A small desktop robot arm turns on an upright servo, and this piece holds that servo still above the base. Measured from the turning axis, the servo's 22.8 x 12.2 mm case has its middle at x = 5.3; its ears, 32.3 mm long overall, are pressed up against the piece's underside by a frame with two M3 screws at x = 5.3, y = ±10.5. Four upright M3 screws on a 48 mm square about the axis carry the piece and end flush with its top. The underside is 22 mm above the table, and the turret sweeps round from 27.5 mm up. It takes 0.14 N m of twist, 0.13 N m of tipping and about 1.5 N of weight, indoors, and 2,000 are needed a year.

Everything here happens in one plane, so a flat plate is enough: 3 mm acrylic, laser-cut. It also fits the 5.5 mm between the underside and the turning turret, with 2.5 mm to spare.

All six screw holes are 2.6 mm, so the M3 screws form their threads in the sheet and no nuts stand up under the turret. The tipping moment puts about 0.13 / 0.048 = 2.7 N on a pair of pillars, which is little for such a thread.

The window is 23.3 x 12.7 mm, 0.25 mm clear of the case all round. That leaves 4.5 mm of each ear bearing on the plate. The frame's holes keep 2.8 mm of sheet between themselves and the window.

The outline is 56 mm square with 4 mm corners, concentric with the pillar holes, so each hole has 2.7 mm of material round its corner.

CAD program (FreeCAD, mm):

```python
"""Deck."""

import FreeCAD as App
import Part
from FreeCAD import Vector

T = 3  # extruded acrylic sheet, within 0.15
TIGHT_HOLE = 2.6  # an M3 screw forms its thread in it
SERVO_L, SERVO_W = 22.8, 12.2
SERVO_MID = 5.3  # from the output to the middle of the case
WINDOW_L, WINDOW_W = SERVO_L + 0.5, SERVO_W + 0.5
COLLAR_SCREW = 10.5  # to each side of the case
PILLAR_PITCH = 48
DECK_SIZE = 56
PILLAR_AT = [(x * PILLAR_PITCH / 2, y * PILLAR_PITCH / 2) for x in (1, -1) for y in (-1, 1)]

deck = Part.makeBox(DECK_SIZE, DECK_SIZE, T, Vector(-DECK_SIZE / 2, -DECK_SIZE / 2, 0))
corners = [e for e in deck.Edges if e.BoundBox.ZLength > T / 2]
deck = deck.makeFillet((DECK_SIZE - PILLAR_PITCH) / 2, corners)

window = Part.makeBox(
    WINDOW_L, WINDOW_W, T, Vector(SERVO_MID - WINDOW_L / 2, -WINDOW_W / 2, 0)
)
screws_at = PILLAR_AT + [(SERVO_MID, -COLLAR_SCREW), (SERVO_MID, COLLAR_SCREW)]
holes = [Part.makeCylinder(TIGHT_HOLE / 2, T, Vector(x, y, 0)) for x, y in screws_at]
deck = deck.cut([window] + holes)

result = deck
Part.show(result)
```
